Two claw links of a toy arm must turn the same way, in step, through 90°. Each has an 11-tooth wheel moulded on its root, module 1, 20° pressure angle, in ABS. The wheels' axes are 23.02 mm apart, and you have the space between them for one gear.

A fixed Ø4 ABS pin stands midway, 3.1 mm high from the plate that carries it. The links' round root caps, Ø13.2, overhang the space 3.1 mm above that plate. With the claw open, each link points a tooth at the pin.

At a child's hardest squeeze the gear passes up to 13 N at its teeth. It runs wet, perhaps sandy, and nobody will grease it. Quantity: 200,000 a year.

The distance from the pin to either wheel is 11.51 mm. At module 1 that is half of 11 + 12 teeth, so the gear has 12. An even number also puts a gap at both ends of a diameter, where the two links' teeth point.

I mould it in acetal, which runs dry against ABS. It is 2.8 mm thick in the 3.1 mm space. Its tips reach 6.9 mm from the pin and so lie under both root caps, which hold it on without a clip. The 4.3 mm bore gives 0.3 mm of play on the pin, and the teeth are thinned by 0.12 mm for backlash.

A tooth is 2.8 mm wide, 2.1 mm high and only 1.3 mm thick at its root, not counting the radii there. 13 N at its tip is 13 × 2.1 / (2.8 × 1.3² / 6), about 35 MPa there, roughly half of the 65 MPa at which acetal yields. At sharp corners the stress would at least double, and repeated squeezes would crack the teeth there. So the corners at the roots have a radius of 0.3 mm; the wheels' tips pass 0.3 mm above the roots, and so clear it. Both faces are plain, so it can go in either way up. The mould is parted and gated on one face, off the teeth.

The model, in CadQuery:

```python
"""Idler gear."""

import math
import cadquery as cq

PLAY = 0.3  # on the diameter of a pivot
MODULE, PRESSURE, BACKLASH = 1, 20, 0.12
IDLER_TEETH = 12
ROOT_ROUND = 0.3  # radius of the corners at the teeth's roots, which would crack if sharp
AXLE = 4
GEAR_Z = (11.9, 14.7)


def polar(r, angle):
    return (r * math.cos(math.radians(angle)), r * math.sin(math.radians(angle)))


def gear(teeth, first=0):
    """The outline of an involute spur gear with a tooth at the bearing first."""
    pitch_r, angle, step = teeth * MODULE / 2, math.radians(PRESSURE), 360 / teeth
    base, tip, root = pitch_r * math.cos(angle), pitch_r + 0.9 * MODULE, pitch_r - 1.2 * MODULE
    thick = MODULE * math.pi / 2 - BACKLASH

    def involute(r):
        return math.tan(math.acos(base / r)) - math.acos(base / r)

    def half(r):
        return math.degrees(thick / (2 * pitch_r) + involute(pitch_r) - involute(r))

    def flank(at, way):
        return [polar(r, at + way * half(r)) for r in (base, (base + tip) / 2, tip)]

    plan = cq.Workplane("XY").moveTo(*flank(first, -1)[0])
    for k in range(teeth):
        at = first + step * k
        rising, falling, following = flank(at, -1), flank(at, 1), flank(at + step, -1)
        plan = (
            plan.threePointArc(rising[1], rising[2])
            .lineTo(*falling[2])
            .threePointArc(falling[1], falling[0])
            .lineTo(*polar(root, at + half(base)))
            .lineTo(*polar(root, at + step - half(base)))
        )
        if k < teeth - 1:
            plan = plan.lineTo(*following[0])
    return plan.close()


inside = MODULE * (IDLER_TEETH / 2 - 1)  # of the upright edges, only those at the roots lie within this radius

idler = (
    gear(IDLER_TEETH, 180 / IDLER_TEETH)
    .extrude(GEAR_Z[1] - GEAR_Z[0])
    .edges("|Z")
    .filter(lambda e: math.hypot(e.Center().x, e.Center().y) < inside)
    .fillet(ROOT_ROUND)
    .faces(">Z")
    .workplane(origin=(0, 0, 0))
    .hole(AXLE + PLAY)
)

result = idler
```
